Please design the case of a guitar foot pedal, which is also its chassis. Measure from the toe end and the floor.

- A treadle rocks on a 6 mm pin, 184.7 mm back and 48 mm up. Its bosses stand 55.8 mm apart. A drag spring pulls the pin down with 500 N, and a standing player adds 800 N. The spring is a strap over the pin, held to the top by an M4 bolt 132.6 mm back and an M5 bolt 212.8 mm back.
- A pot with a 9.5 mm bush lies crosswise, 60.3 mm back and 32 mm up. Its rack comes through the top 68 mm back. An M3 screw holds the rack's guide, 89.4 mm back and 38.2 mm up.
- A footswitch with a 12 mm bush stands 30 mm back.
- Jacks with 9.5 mm necks, 8 mm long, sit in both sides, 110 mm back and 24.3 mm up. Knobs, toggles, an LED, a legend plate and a DC socket use the left side.
- Two circuit boards and a 52 × 26.5 × 17.5 mm battery go inside, from below. A plate closes the underside 11.2 mm up. Four feet hold it with M3 screws: two 33.5 mm back, 43 mm to each side of the middle, and two 238.5 mm back, 33 mm to each side.

Limits are 280 × 115 mm. It must screen out hum and weigh under 500 g. We need 10,000 a year.

So many mounting points on one shell, 10,000 times a year, call for a pressure die casting. Aluminium A380 screens the circuit and keeps the mass down. The shell is an open-bottomed wedge with 3 mm walls that lean 10 degrees, so it leaves the die easily. Its top falls 4.6 degrees toward the heel.

Two lugs, 6 mm thick and 14 mm wide, carry the pin. At worst one takes 250 N from the spring and all 800 N from the player: 1,050 N on 6 × 5.6 mm, beside the countersink, is 31 MPa.

A nut can't sit square on a leaning wall, so each jack has a round recess with an upright floor. Side slides form these and the other side openings. The inner seats are milled to leave 3 mm under the nuts. The pot's cradle is open at the bottom, so that the pot lifts in with its shaft already crosswise.

Board bosses hang from the deck. The foot bosses stand 0.2 mm out of the rim and stay unpainted, so that they earth the plate.

CAD program (FreeCAD, mm):

```python
"""Base."""

import FreeCAD as App
import Part
from FreeCAD import Vector
from math import hypot, radians, sin, tan

SIDES = (-1, 1)
LEAN = 10  # of the outer walls of base and treadle
DRAFT, ROOT_R = 1.5, 0.8  # of bosses, ribs and cored holes
FOOT_D = 16.4
FOOT_H = 9.7
FEET = [(x, side * y) for x, y in ((33.5, 43), (238.5, 33)) for side in SIDES]
PLATE_T = 1.5
PLATE_TOP = FOOT_H + PLATE_T
EARTH_PAD = 0.2  # the foot bosses stand so far out of the painted rim and are bare, as is the plate where it lies on them
BASE_L, BASE_R, BASE_EDGE = 254, 17, 4
BASE_TOE, BASE_HEEL = 52, 41  # half widths
WALL = 3
RIM_Z, DECK_Z, SLOPE = PLATE_TOP + EARTH_PAD, 52.8, 4.6
DECK = App.Placement(Vector(0, 0, DECK_Z), App.Rotation(Vector(0, 1, 0), SLOPE))
PIVOT_X, PIVOT_Z, PIVOT_D = 184.7, 48, 6
PIVOT_ON_DECK = DECK.inverse().multVec(Vector(PIVOT_X, 0, PIVOT_Z))
LUG_Y, LUG_T, LUG_W = 27.5, 6, 14  # outer face of a pivot lug, its thickness and width
LUG_SINK = 6.8  # the pin's way in
WINDOW_X, WINDOW = 68, (15, 12)  # for the rack
BOSS_D, BOSS_THREAD = 6.5, 8
SEAT_STOCK, SEAT_CUTTER = 0.3, 10  # on the milled seats of pot and jacks
SLIDE_Y, OPENING_Y = 53, 36
KNOBS_AT, KNOB_HOLE = [63.5 + 13 * k for k in range(3)], 9
POLARITY_AT, DC_AT, LED_AT, MODE_AT = 50, 153.8, 172, 190
TOGGLE_SLOT, LED_HOLE = (8, 6.6), 6.6
DC_WINDOW, DC_RECESS, DC_FLOOR = (10.7, 12.7), 17.4, 41.3
JACK_X, JACK_Z, JACK_HOLE, JACK_RECESS, JACK_FLOOR = 110, 24.3, 10.5, 20, 42.5
JACK_SEAT, JACK_SEAT_L, JACK_SEAT_TOP = JACK_FLOOR - WALL, 25, JACK_Z + 9
LEGEND_AT = 68.3
LEGEND_DEPTH = 8.2
LEGEND_SCREWS = [(side * 29.2, 0) for side in SIDES]
STRAP_BOLTS = (-51.5, 29)
RACK_X = 68.5
RACK_PITCH_LINE, RACK_BACK = -4.1, 1.7  # from the rack pin
MODULE = 0.6
TEETH = 13
SHIFT = 0.4
PITCH_R = MODULE * TEETH / 2
POT_X, POT_Z = RACK_X + RACK_PITCH_LINE - PITCH_R - SHIFT * MODULE, 32
CRADLE_Y, CRADLE_T, CRADLE_W, CRADLE_DROP, CRADLE_SEAT_TOP = 16, 3, 24, 6, POT_Z + 8.5
POT_BUSH = 9.5
GUIDE_D = 10
GUIDE_T = 1.2
GUIDE_REACH = 13
GUIDE_X, GUIDE_Z = RACK_X + RACK_BACK + GUIDE_D / 2 + GUIDE_T, POT_Z + GUIDE_D / 2 + GUIDE_T
SWITCH_AT = 30
SWITCH_HOLE = 12.6
DECK_HOLES = [(SWITCH_AT, SWITCH_HOLE), (PIVOT_ON_DECK.x + STRAP_BOLTS[0], 4.9), (PIVOT_ON_DECK.x + STRAP_BOLTS[1], 7.7)]  # cored
BOARD_DEPTH = 13
BOARD_T = 1.6
MAIN_SCREWS, CONTROL_SCREWS = [(140, -30), (199, -28), (141, 21.5), (199, 21.5)], [(56.7, -22), (83, -22)]
CONTROL_AXIS = 6
POLARITY_AXIS = 7
MODE_AXIS = 4.5
LED_AXIS = 4.7
DC_BLOCK = (9, 3.5, 11)
BATTERY, BATTERY_CLIP, BATTERY_X = (26.5, 17.5, 46.2), 5.5, 233.8  # the largest 6LR61 block
BAY_PLAY = 0.5
FOAM = (12, 44)
FOAM_R = 2
FOAM_AT = 228
BAY_H = 20.7  # from the plate to the level seat of the battery's foam pad, which is 6 thick and gives 0.8 to the thinnest battery (15.5) and 2.8 to the thickest


def placed(shape, place):
    """The shape, moved from the origin's frame to a placement."""
    shape.Placement = place * shape.Placement
    return shape


def level(x, y, z):
    """A level placement at a point."""
    return App.Placement(Vector(x, y, z), App.Rotation())


def under_deck(at, y, depth):
    """A point at a depth under the deck."""
    return DECK.multVec(Vector(at, y, -depth))


def side_plane(at, depth):
    """A plane that faces the near side, with its x along the deck."""
    return DECK * App.Placement(Vector(at, -SLIDE_Y, -depth), App.Rotation(Vector(1, 0, 0), 90))


def jack_plane(side, y):
    return App.Placement(Vector(JACK_X, side * y, JACK_Z), App.Rotation(Vector(1, 0, 0), -90 * side))


def legend_plane():
    rim = Vector(BASE_L, BASE_TOE - BASE_HEEL, 0).normalize()
    normal = Vector(rim.y, -rim.x, tan(radians(LEAN))).normalize()
    start = side_plane(LEGEND_AT, LEGEND_DEPTH).Base
    reach = (Vector(0, -BASE_TOE, RIM_Z) - start).dot(normal) / normal.y
    middle = start + Vector(0, reach, 0)
    along = DECK.Rotation.multVec(Vector(0, 0, 1)).cross(normal).normalize()
    return App.Placement(middle, App.Rotation(along, normal.cross(along), normal, "ZXY"))


def rounded_outline(corners, radius, z=0):
    """A closed wire through convex corners, each rounded."""
    points = [Vector(x, y, z) for x, y in corners]
    arcs = []
    for i, corner in enumerate(points):
        back = (points[i - 1] - corner).normalize()
        ahead = (points[(i + 1) % len(points)] - corner).normalize()
        half = back.getAngle(ahead) / 2
        inward = (back + ahead).normalize()
        reach = radius / tan(half)
        arcs.append((corner + back * reach, corner + inward * (radius / sin(half) - radius), corner + ahead * reach))
    edges = []
    for i, arc in enumerate(arcs):
        edges.append(Part.Arc(*arc).toShape())
        edges.append(Part.LineSegment(arc[2], arcs[(i + 1) % len(arcs)][0]).toShape())
    return Part.Wire(edges)


def rect_outline(width, thick, radius, z=0):
    x, y = width / 2, thick / 2
    return rounded_outline([(-x, -y), (x, -y), (x, y), (-x, y)], radius, z)


def slot_outline(length, width, z=0):
    x, r = (length - width) / 2, width / 2
    return Part.Wire([
        Part.LineSegment(Vector(-x, r, z), Vector(x, r, z)).toShape(),
        Part.Arc(Vector(x, r, z), Vector(x + r, 0, z), Vector(x, -r, z)).toShape(),
        Part.LineSegment(Vector(x, -r, z), Vector(-x, -r, z)).toShape(),
        Part.Arc(Vector(-x, -r, z), Vector(-x - r, 0, z), Vector(-x, r, z)).toShape(),
    ])


def taper_outline(inset, z):
    slope = (BASE_TOE - BASE_HEEL) / BASE_L
    x0, x1 = inset, BASE_L - inset
    y0, y1 = [BASE_TOE - slope * x - inset * hypot(1, slope) for x in (x0, x1)]
    corners = [(x0, -y0), (x1, -y1), (x1, y1), (x0, y0)]
    return rounded_outline(corners, BASE_R - inset, z)


def ear(width, thick, height, radius):
    """A drafted lug with a round end, standing on z = 0; the sizes hold at its root."""
    x, y = width / 2, thick / 2
    x_end, y_end = x - flare(height), y - flare(height)
    lug = Part.makeWedge(-x, 0, -y, -y_end, -x_end, x, height, y, y_end, x_end)
    lug.rotate(Vector(0, 0, 0), Vector(1, 0, 0), 90)
    ends = [e for e in lug.Edges if e.CenterOfMass.z > height - 0.01 and abs(e.CenterOfMass.x) > 0.01]
    return lug.makeFillet(radius, ends)


def flare(height):
    """How much a drafted face moves over a height."""
    return height * tan(radians(DRAFT))


def drafted_slot(place, length, width, height, draft, turn=0):
    """A slot that grows by its draft from the placement on."""
    grow = 2 * abs(height) * tan(radians(draft))
    slot = Part.makeLoft([slot_outline(length, width), slot_outline(length + grow, width + grow, height)], True, True)
    return placed(slot, place * App.Placement(Vector(0, 0, 0), App.Rotation(Vector(0, 0, 1), turn)))


def drafted_block(place, width, thick, radius, height, draft):
    """A block with round corners that grows by its draft from the placement on."""
    grow = abs(height) * tan(radians(draft))
    start = rect_outline(width, thick, radius)
    end = rect_outline(width + 2 * grow, thick + 2 * grow, radius + grow, height)
    return placed(Part.makeLoft([start, end], True, True), place)


def above_deck(depth):
    """A block over the whole base, from a depth under the deck upwards."""
    return placed(Part.makeBox(2 * BASE_L, BASE_L, DECK_Z, Vector(-BASE_L / 2, -BASE_L / 2, -depth)), DECK)


def base_body(inset=0):
    """The solid wedge of the base, or the room that lies inset inside it."""
    lean = (DECK_Z - RIM_Z) * tan(radians(LEAN))
    body = Part.makeLoft([taper_outline(inset, RIM_Z), taper_outline(inset + lean, DECK_Z)], True, True)
    body = body.cut(above_deck(inset))
    top = max(body.Faces, key=lambda f: f.CenterOfMass.z)
    return body.makeFillet(BASE_EDGE - inset * 0.8, top.Edges)


FOOT_BOSSES = [(x, y * (1 + 3 / abs(y))) for x, y in FEET]
FOOT_WEBS = FEET[:2]  # they back the plate over the toe's feet


def base_inside():
    """Bosses, pads, cradle and ribs; they hang from the deck and end inside the wall."""
    tip_z = POT_Z - CRADLE_DROP
    screws = MAIN_SCREWS + CONTROL_SCREWS
    parts = []
    for x, y in FOOT_BOSSES:
        parts.append(drafted_slot(level(x, y, RIM_Z), 6 + BOSS_D, BOSS_D, DECK_Z - RIM_Z, 1, 90))
    for x, y in FOOT_WEBS:
        parts.append(drafted_slot(level(x, y, RIM_Z), FOOT_D, 2, DECK_Z - RIM_Z, 1))
    for at, y in screws:
        tip = under_deck(at, y, BOARD_DEPTH) - Vector(0, 0, 1)
        parts.append(Part.makeCone(BOSS_D / 2, BOSS_D / 2 + flare(BOARD_DEPTH), BOARD_DEPTH + 1, tip))
    bosses = above_deck(WALL).fuse(parts).removeSplitter()
    bosses = bosses.cut([
        placed(Part.makeCylinder(BOSS_D, 5, Vector(at, y, -(BOARD_DEPTH - BOARD_T) - 5)), DECK)
        for at, y in screws
    ])
    guide = Part.makeCone(4.2, 4.2 + flare(10), 10, Vector(GUIDE_X + GUIDE_REACH, 0, GUIDE_Z))

    # cradle
    cradle = level(POT_X, CRADLE_Y - CRADLE_T / 2, tip_z)
    cradle = drafted_block(cradle, CRADLE_W, CRADLE_T + 2 * SEAT_STOCK, 1, DECK_Z - tip_z, DRAFT)
    bosses = bosses.fuse([guide, cradle])
    bush_r = POT_BUSH / 2 + 0.15
    bush = Vector(POT_X, CRADLE_Y - 2 * CRADLE_T, POT_Z)
    left, right = bush - Vector(bush_r, 0, 0), bush + Vector(bush_r, 0, 0)
    arc = Part.Arc(left, bush + Vector(0, 0, bush_r), right).toShape()
    mouth = Part.makePolygon([right, right + Vector(flare(10), 0, -10), left + Vector(-flare(10), 0, -10), left])
    bosses = bosses.cut(Part.Face(Part.Wire([arc] + mouth.Edges)).extrude(Vector(0, 4 * CRADLE_T, 0)))

    # behind the recesses
    parts = []
    pads = [(JACK_X, JACK_Z, side, JACK_SEAT - SEAT_STOCK, JACK_RECESS / 2 + 1.5) for side in SIDES]
    dc = side_plane(DC_AT, BOARD_DEPTH + DC_BLOCK[2] / 2).Base
    for x, z, side, face, r in [*pads, (dc.x, dc.z, -1, DC_FLOOR - WALL, DC_RECESS / 2 + 1.3)]:
        height = DECK_Z - z + r
        pad = ear(2 * (r + flare(height)), 2 * (6 + flare(height)), height, r - 0.5)
        pad.rotate(Vector(0, 0, 0), Vector(1, 0, 0), 180)
        pad.translate(Vector(x, side * (face + 6), DECK_Z))
        parts.append(pad)

    # ribs round the battery
    half_x, half_y = BATTERY[0] / 2 + BAY_PLAY, (BATTERY[2] + BATTERY_CLIP) / 2 + BAY_PLAY
    ribs = [(BATTERY_X - half_x - 1, 13, 90), (FEET[-1][0], half_y + 4, 90), (BATTERY_X + half_x + 4, 13, 0)]
    for x, y, turn in ribs:
        for side in SIDES:
            parts.append(drafted_slot(level(x, side * y, RIM_Z + 10), 8, 2, 20, DRAFT, turn))
    bosses = bosses.fuse(parts).removeSplitter()

    middle = under_deck(BASE_L / 2, 0, WALL)
    ceiling = min(bosses.Faces, key=lambda f: f.CenterOfMass.distanceToPoint(middle))
    roots = [e for e in ceiling.Edges if e.Length < BASE_L / 2]  # the roots, not the border of the block
    return bosses.makeFillet(ROOT_R, roots).common(base_body(WALL / 2))


def recess(plane, d, floor):
    """The pin that forms a round recess in a side wall."""
    depth = SLIDE_Y - floor
    pin = Part.makeCone(d / 2 - flare(depth), d / 2, depth, Vector(0, 0, -depth))
    pin = pin.makeFillet(ROOT_R, [min(pin.Edges, key=lambda e: e.CenterOfMass.z)])
    return placed(pin, plane)


def round_pin(plane, d):
    """The pin that forms a round hole in a side wall."""
    depth = SLIDE_Y - OPENING_Y
    return Part.makeCone(d / 2, d / 2 - flare(depth), depth, plane.Base, plane.Rotation.multVec(Vector(0, 0, -1)))


def base_openings(side):
    """What the die's slide forms in one side wall."""
    jack = jack_plane(side, SLIDE_Y)
    pins = [recess(jack, JACK_RECESS, JACK_FLOOR), round_pin(jack, JACK_HOLE)]
    if side < 0:
        dc = side_plane(DC_AT, BOARD_DEPTH + DC_BLOCK[2] / 2)
        pins.append(recess(dc, DC_RECESS, DC_FLOOR))
        pins.append(drafted_block(dc, *DC_WINDOW, 1, OPENING_Y - SLIDE_Y, -DRAFT))
        for at in KNOBS_AT:
            pins.append(round_pin(side_plane(at, BOARD_DEPTH + CONTROL_AXIS), KNOB_HOLE))
        for at, axis in ((POLARITY_AT, POLARITY_AXIS), (MODE_AT, MODE_AXIS)):
            toggle = side_plane(at, BOARD_DEPTH + axis)
            pins.append(drafted_slot(toggle, *TOGGLE_SLOT, OPENING_Y - SLIDE_Y, -DRAFT))
        pins.append(round_pin(side_plane(LED_AT, BOARD_DEPTH + LED_AXIS), LED_HOLE))
    return pins


def deck_openings():
    """What the die's core forms in the deck: the rack's window, the foam's seat, and the holes for footswitch and strap."""
    window = level(WINDOW_X, 0, POT_Z + 10)
    pins = [drafted_block(window, *WINDOW, 3, 8, -2 * DRAFT)]
    foam = level(FOAM_AT, 0, PLATE_TOP + BAY_H)
    pins.append(drafted_block(foam, FOAM[0] + BAY_PLAY, FOAM[1] + BAY_PLAY, FOAM_R, -WALL / 2, 2 * DRAFT))
    for at, d in DECK_HOLES:
        foot = under_deck(at, 0, WALL / 2) - Vector(0, 0, WALL)
        pins.append(Part.makeCone(d / 2 + 2 * flare(WALL), d / 2 - 2 * flare(WALL), 2 * WALL, foot))
    return pins


SEAT_PASSES = [(POT_X, CRADLE_W + 4, y, CRADLE_SEAT_TOP) for y in (CRADLE_Y - CRADLE_T - SEAT_CUTTER / 2, CRADLE_Y + SEAT_CUTTER / 2)]
SEAT_PASSES += [(JACK_X, JACK_SEAT_L, side * (JACK_SEAT - SEAT_CUTTER / 2), JACK_SEAT_TOP) for side in SIDES]
MILLED_HOLES = [*[(x, y, PLATE_TOP, BOSS_THREAD) for x, y in FEET], (GUIDE_X + GUIDE_REACH, 0, GUIDE_Z, BOSS_THREAD + 1)]

# wedge and pivot lugs
root = PIVOT_Z - 12
base = base_body()
for side in SIDES:
    lug = ear(LUG_W, LUG_T + 2 * flare(12), 12 + LUG_W / 2 - 0.5, LUG_W / 2 - 1)
    lug.translate(Vector(PIVOT_X, side * (LUG_Y - LUG_T / 2), root))
    base = base.fuse(lug)
lug_roots = App.BoundBox(
    PIVOT_X - LUG_W, -LUG_Y - LUG_T, root,
    PIVOT_X + LUG_W, LUG_Y + LUG_T, root + 4,
)
base = base.makeFillet(ROOT_R, [e for e in base.Edges if lug_roots.isInside(e.BoundBox)])

# room inside, with all that hangs in it
base = base.cut(base_body(WALL)).fuse(base_inside()).removeSplitter()

# bare pads of the foot bosses
earth_pads = [drafted_slot(level(x, y, RIM_Z), 6 + BOSS_D, BOSS_D, -EARTH_PAD, 0, 90) for x, y in FOOT_BOSSES]
earth_pads += [drafted_slot(level(x, y, RIM_Z), FOOT_D, 2, -EARTH_PAD, 0) for x, y in FOOT_WEBS]
rim = Part.Face(taper_outline(WALL / 2, RIM_Z)).extrude(Vector(0, 0, -EARTH_PAD))
earth_pads = earth_pads[0].fuse(earth_pads[1:]).removeSplitter().common(rim)
base = base.fuse(earth_pads).removeSplitter()

# cored openings
base = base.cut(deck_openings())
for side in SIDES:
    base = base.cut(base_openings(side))

# machining
for x, length, y, top in SEAT_PASSES:
    seat = Part.Face(slot_outline(length + SEAT_CUTTER, SEAT_CUTTER)).extrude(Vector(0, 0, -top))
    base = base.cut(placed(seat, level(x, y, top)))
for x, y, z, depth in MILLED_HOLES:
    base = base.cut(Part.makeCylinder(3 / 2, depth, Vector(x, y, z)))
for at, y in MAIN_SCREWS + CONTROL_SCREWS:
    hole = Part.makeCylinder(3 / 2, BOSS_THREAD - 0.7, Vector(at, y, -(BOARD_DEPTH - BOARD_T)))
    base = base.cut(placed(hole, DECK))
for x, y in LEGEND_SCREWS:
    hole = Part.makeCylinder(2.5 / 2, WALL + 1.5, Vector(x, y, -(WALL + 1.5)))
    base = base.cut(placed(hole, legend_plane()))
base = base.cut(
    Part.makeCylinder(PIVOT_D / 2, 2 * (LUG_Y + 1), Vector(PIVOT_X, -LUG_Y - 1, PIVOT_Z), Vector(0, 1, 0))
)
base = base.cut(Part.makeCylinder(LUG_SINK / 2, LUG_T, Vector(PIVOT_X, -LUG_Y, PIVOT_Z), Vector(0, -1, 0)))
base = base.cut(
    Part.makeCone(LUG_SINK / 2, 0, LUG_SINK / 2, Vector(PIVOT_X, -LUG_Y, PIVOT_Z), Vector(0, 1, 0))
)

result = base.removeSplitter()
Part.show(result)
```
